One per microscope, 100 a year: the fixed tube in which the hand focus drive turns. Positions run along its axis from the stand's mid-plane, right positive.

- **Holder:** a 16 mm bore from -47 to 47 mm, entered from the right. Two M4 set screws press from the front at ±25 mm.
- **Inside:** a 12 mm stainless shaft turns by hand. It is relieved to 11.5 mm between 22 and 37 mm on both sides.
- **Rack:** 10 mm wide, centred at 0, behind the axis. Its tooth tips pass 4.5 mm from the axis.
- **Right end:** a ring threaded M18 x 1 (69.5 to 81.5 mm); a wave spring washer (81.5 to 82 mm); a friction washer that must not turn (82 to 84 mm); a knob hub with an 18 mm bore (from 84 mm), widened to 21 mm from 88.5 to 90 mm. The ring presses the hub outwards with 150 N.
- **Left end:** a 16 mm collar (-69.5 to -83 mm), clamped by an M4 set screw from the front at -76.25 mm, then a turning 16 mm hub, closed at -89 mm.

This tube is a bearing inside and out, so it is turned from C360 brass, on which the stainless shaft runs without bushes. The 12 mm bore is honed.

- **Steps:** the outside grows from 16 mm to the 18 mm thread and journal, and ends in a 20.5 mm flange. Hub, washers and ring therefore slip on from the left, and the flange takes the ring's 150 N. The whole set then enters the holder from the right.
- **Window:** 12 mm long and cut to 3.5 mm from the axis. This leaves the rack 1 mm at each side and 1 mm beyond its tooth tips.
- **Washer flat:** 8 mm from the axis, across the thread and 3 mm of the journal. It keys the friction washer, so a turning knob can't drag the ring round.
- **Screw flats:** two, 8 mm long, at ±25 mm. Burrs stay below the 16 mm surface, so these two screws don't keep the sleeve from sliding out. A dent in the bore there meets the relieved part of the shaft, with 0.25 mm to spare.
- **Under the collar's screw:** a third flat like the other two, at -76.25 mm. Without it, a burr would catch in the holder's bore when the sleeve is drawn out. The shaft isn't relieved there, and in a 12 mm bore a dent of 0.02 mm would bind it. The bore is therefore opened to 12.5 mm from the left end to -65 mm, which gives a dent 0.27 mm. The shaft still bears on 28 mm of the honed bore on that side, from -65 to -37 mm.

The part in CadQuery (millimetres):

```python
"""Focus sleeve."""

import cadquery as cq

RUN = 0.04  # comes off a shaft that turns or slides
RING_Z = (69.5, 83)
SLEEVE_D = 16
SLEEVE_BORE = 12
SLEEVE_THREAD = 18
HUB_Z = (84, 90)
SLEEVE_FLANGE_T = 1.5
FLAT_DEPTH = 0.3
SLEEVE_THREAD_Z = (RING_Z[0] - 1, RING_Z[1] - 1.5)
SLEEVE_FLANGE_Z = HUB_Z[1] - SLEEVE_FLANGE_T
SLEEVE_WINDOW_X, SLEEVE_FLAT_X = 3.5, 8
PINION_FACE = 12
SLEEVE_SEATS, SLEEVE_SEAT_L = (-25, 25), 8  # flats for the set screws, where the pinion shaft is relieved
COLLAR_SEAT = -sum(RING_Z) / 2  # flat for the side collar's screw, where the shaft isn't relieved
SLEEVE_RELIEF_D, SLEEVE_RELIEF_Z = 12.5, -65  # so the bore is opened, from the left end to here

sleeve = (
    cq.Workplane("XY", origin=(0, 0, -SLEEVE_FLANGE_Z))
    .circle((SLEEVE_D - RUN) / 2)
    .extrude(SLEEVE_FLANGE_Z + SLEEVE_THREAD_Z[0])
    .faces(">Z").workplane()
    .circle(SLEEVE_THREAD / 2)
    .extrude(SLEEVE_THREAD_Z[1] - SLEEVE_THREAD_Z[0])
    .faces(">Z").workplane()
    .circle((SLEEVE_THREAD - RUN) / 2)
    .extrude(SLEEVE_FLANGE_Z - SLEEVE_THREAD_Z[1])
    .faces(">Z").workplane()
    .circle(20.5 / 2)
    .extrude(SLEEVE_FLANGE_T)
    .faces(">Z").workplane()
    .hole(SLEEVE_BORE)
)

# window for the rack
window = cq.Workplane("XY", origin=(SLEEVE_WINDOW_X, 0, 0)).box(
    SLEEVE_D - SLEEVE_WINDOW_X, SLEEVE_D, PINION_FACE, centered=(False, True, True)
)
sleeve = sleeve.cut(window)

# flat for the friction washer
washer_flat = cq.Workplane("XY", origin=(SLEEVE_FLAT_X, 0, SLEEVE_THREAD_Z[0])).box(
    SLEEVE_D - SLEEVE_FLAT_X, SLEEVE_D, HUB_Z[0] + 0.5 - SLEEVE_THREAD_Z[0], centered=(False, True, False)
)
sleeve = sleeve.cut(washer_flat)

# relief of the bore under the side collar's screw
relief = (
    cq.Workplane("XY", origin=(0, 0, -SLEEVE_FLANGE_Z))
    .circle(SLEEVE_RELIEF_D / 2)
    .extrude(SLEEVE_FLANGE_Z + SLEEVE_RELIEF_Z)
)
sleeve = sleeve.cut(relief)

for z in (*SLEEVE_SEATS, COLLAR_SEAT):
    seat = cq.Workplane("XY", origin=(-SLEEVE_D, 0, z)).box(
        SLEEVE_D / 2 + FLAT_DEPTH, SLEEVE_D, SLEEVE_SEAT_L, centered=(False, True, True)
    )
    sleeve = sleeve.cut(seat)

result = sleeve
```
